Each drone arm ends in an upright web that carries one motor above and one below. This part joins a motor to the web; the lower one is the same part turned over. Datum: arm axis under the motor's centre; x along the arm, z toward the motor.

- Web: 12 thick, centred on y = 0, edge at z 30, with 5.5 mm cross holes at x ±22, z 22.
- Motor foot: 66 mm round at z 42, four M6 threads 13 deep on a 54 mm circle at 45 degrees, and a 31 mm centring bore.
- Three 5 mm motor leads pass at x -10, 0 and 10, y 26.5.
- A speed controller on each side of the web, inner face at y ±13, up to z 27; one M4 screw each at x 0, z 22. They shed heat here too.
- Thrust 445 N, away from the web on the upper motor and toward it on the lower; torque 31 N m, constant vibration.
- 800 a year.

The plate must hold the motor square to a thin web and leave room for controllers on both sides. I make it a 68 mm disc, 12 thick, with two rails below that straddle the web with 0.05 mm a side. The disc rests on the web's edge, which takes the lower motor's push; the upper one's pull goes through the cross screws.

Two countersunk M5 screws pass through one rail and the web into threads in the other; their heads lie flush, so the controller sits flat on the rail. Both rails end at y ±13 and have an M4 thread for it, which also makes them a path for its heat.

The M6 foot screws come from below. Only 3 mm lie between disc and controller, so their heads sink 6.5 into the disc. A 30.9 mm pilot, 2 high, centres the motor, and three 7 mm holes pass the leads. Rails, pilot and disc are milled from one piece of 7075, so nothing can work loose between them.

CAD program (CadQuery, mm):

```python
"""Motor plate. Its two rails straddle the bracket's web."""

import cadquery as cq

CLEAR = {5: 5.5, 6: 6.6}  # ISO 273, medium
WEB_T = 12
WEB_H = 30
PLATE_W, PLATE_T, RIB_V, RIB_H, CROSS_SCREW_X, CROSS_SCREW_H = 68, 12, 13, 14, 22, 22
MOTOR_FOOT = WEB_H + PLATE_T
FOOT_PCD, PHASE_R, PHASE_PITCH, PHASE_D = 54, 26.5, 10, 7
SHOULDER_D = 31

# Points on the planes "ZX" and "YX", whose first axes are z and y
CROSS_SCREWS = [(CROSS_SCREW_H, x) for x in (-CROSS_SCREW_X, CROSS_SCREW_X)]
PHASES = [(PHASE_R, k * PHASE_PITCH) for k in (-1, 0, 1)]
PLATE_SLOT, PLATE_PILOT, FOOT_SEAT = WEB_T / 2 + 0.05, 2, 5.5

underside = cq.Workplane("YX", origin=(0, 0, WEB_H))
rail_back = cq.Workplane("ZX", origin=(0, RIB_V, 0))
front_rail_inside = cq.Workplane("ZX", origin=(0, -PLATE_SLOT, 0))

# Disc with the pilot on top
plate = (
    cq.Workplane("XY", origin=(0, 0, RIB_H))
    .circle(PLATE_W / 2)
    .extrude(MOTOR_FOOT - RIB_H)
    .copyWorkplane(cq.Workplane("XY", origin=(0, 0, MOTOR_FOOT)))
    .circle((SHOULDER_D - 0.1) / 2)
    .extrude(PLATE_PILOT)
)

# Clear the slot and both sides, leaving the two rails
side_y = (RIB_V + PLATE_W) / 2
plate = (
    plate.copyWorkplane(cq.Workplane("XY", origin=(0, 0, RIB_H)))
    .rect(2 * PLATE_W, 2 * PLATE_SLOT)
    .pushPoints([(0, -side_y), (0, side_y)])
    .rect(2 * PLATE_W, PLATE_W - RIB_V)
    .cutBlind(WEB_H - RIB_H)
)

# Motor screws and phase wires
plate = (
    plate.copyWorkplane(underside)
    .polarArray(FOOT_PCD / 2, 45, 360, 4)
    .cboreHole(CLEAR[6], 11, PLATE_T - FOOT_SEAT, depth=PLATE_T)
    .copyWorkplane(underside)
    .pushPoints(PHASES)
    .hole(PHASE_D, PLATE_T)
)

# Cross screws: countersunk in one rail, tapped M5 in the other, and M4 in both at the middle
plate = (
    plate.copyWorkplane(rail_back)
    .pushPoints(CROSS_SCREWS)
    .cskHole(CLEAR[5], 2 * 1.12 * 5, 90, depth=RIB_V - PLATE_SLOT)
    .copyWorkplane(front_rail_inside)
    .pushPoints(CROSS_SCREWS)
    .hole(5, RIB_V - PLATE_SLOT)
    .copyWorkplane(rail_back)
    .pushPoints([(CROSS_SCREW_H, 0)])
    .hole(4, 2 * RIB_V)
)

result = plate
```
